- Job: second wheel of a servo's gear train, which must turn above a fixed tower and drive a pinion on top of it. 20,000 a year.
- Datum: gear deck, z = 0, on the tower's axis.
- Tower: 7.6 mm across up to z 4.5, then a 4.4 mm boss up to z 4.9, which takes thrust.
- Driving pinion: steel, 12 teeth, module 0.3, 20°, shift +0.3, 9.0 mm away, z 0.6 to 3.0. Ratio 4:1.
- Pinion to be driven: steel, its teeth start at z 6.0; below them a 3.52 mm spigot reaches down to z 4.9.
- Below: another wheel, up to z 1.2.
- Beside: a 6.85 mm pinion, 9.0 mm away, from z 3.0. Above: a wheel at z 6.4.
- Load: 0.12 N m at about 1,000 rpm, greased.

The teeth must mesh low, while the driven pinion sits above the tower. That makes the wheel a hat: a toothed brim at z 1.6 to 2.6 and a crown up to z 6.0.

The crown is 10 mm outside and 8.4 mm inside. This leaves 0.4 mm round the tower and about 0.6 mm to the neighbouring pinion. Its top is 1.1 mm thick and runs on the tower's boss. A 3.5 mm bore takes the pinion's spigot with 0.02 mm of press.

The ratio gives 48 teeth. A shift of -0.3 balances the driving pinion's +0.3 and keeps the centres at 9.0 mm. The tooth force is 0.12 N m / 7.2 mm = 17 N on a face only 1.0 mm wide, so stainless steel 420 is hardened after cutting.

Hat and hollow are turned from bar, then the brim is hobbed. The crown is smaller than the 13.5 mm root circle, so the hob runs out freely. The bore is ground last, true to the teeth.

The model, in FreeCAD:

```python
"""Wheel 2. Its brim's underside lies on z = 0, 1.6 mm above the gear deck; COVER_Z (the deck), TOWER_TOP and the levels count from the servo's underside."""

import math
import FreeCAD as App
import Part
from FreeCAD import Vector

COVER_Z = 14.8
LEAD_IN = 0.3
WHEEL_2 = (0.3, 48, -0.3, 0.015)
PRESSURE_ANGLE = 20
FACE_1 = 1.0
FACE_2 = 1.0
FACE_4 = 3.0
GEAR_GAP = 0.4
LEVEL_1 = COVER_Z + 0.2
LEVEL_2 = LEVEL_1 + FACE_1 + GEAR_GAP
LEVEL_4 = LEVEL_2 + FACE_2 + GEAR_GAP  # the pinion beside the crown starts here; level 4 lies under level 3
LEVEL_3 = LEVEL_4 + FACE_4 + GEAR_GAP
TOWER_TOP = 19.7
HAT_D, HAT_BORE, HAT_H = 10, 8.4, LEVEL_3 - GEAR_GAP - LEVEL_2
HAT_T = LEVEL_2 + HAT_H - TOWER_TOP
SPIGOT_2_D = 3.5
SIDES = (-1, 1)


def polar(r, angle):
    return Vector(r * math.cos(angle), r * math.sin(angle), 0)


def tip_d(gear):
    module, teeth, shift, _ = gear
    return module * (teeth + 2 + 2 * shift)


def gear_outline(gear):
    """Involute spur teeth with rounded roots, one tooth on +x."""
    module, teeth, shift, backlash = gear
    alpha, pitch = math.radians(PRESSURE_ANGLE), module * teeth / 2
    base, tip, root = pitch * math.cos(alpha), tip_d(gear) / 2, pitch + module * (shift - 1.25)
    foot = root + 0.2 * module
    start = max(base, foot)
    involute = lambda a: math.tan(a) - a
    thickness = module * (math.pi / 2 + 2 * shift * math.tan(alpha)) - backlash
    half = lambda r: thickness / (2 * pitch) + involute(alpha) - involute(math.acos(min(base / r, 1)))
    radii = [start + (tip - start) * (k / 4) ** 1.5 for k in range(5)]
    step = 2 * math.pi / teeth
    edges = []
    for at in (k * step for k in range(teeth)):
        for side in SIDES:
            flank = Part.BSplineCurve()
            flank.interpolate([polar(r, at + side * half(r)) for r in radii])
            edges.append(flank.toShape())
            if start > foot:
                edges.append(Part.makeLine(polar(foot, at + side * half(start)), polar(start, at + side * half(start))))
        edges.append(Part.Arc(polar(tip, at - half(tip)), polar(tip, at), polar(tip, at + half(tip))).toShape())
        edges.append(Part.Arc(polar(foot, at + half(start)), polar(root, at + step / 2), polar(foot, at + step - half(start))).toShape())
    return Part.Face(Part.Wire(Part.sortEdges(edges)[0]))


wheel = Part.makeCylinder(HAT_D / 2, HAT_H)
wheel = wheel.makeChamfer(LEAD_IN, [e for e in wheel.Edges if e.CenterOfMass.z > HAT_H - 0.01])
wheel = wheel.fuse(gear_outline(WHEEL_2).extrude(Vector(0, 0, FACE_2))).removeSplitter()
wheel = wheel.cut(Part.makeCylinder(HAT_BORE / 2, HAT_H - HAT_T))
wheel = wheel.cut(Part.makeCylinder(SPIGOT_2_D / 2, HAT_H))

result = wheel
Part.show(result)
```
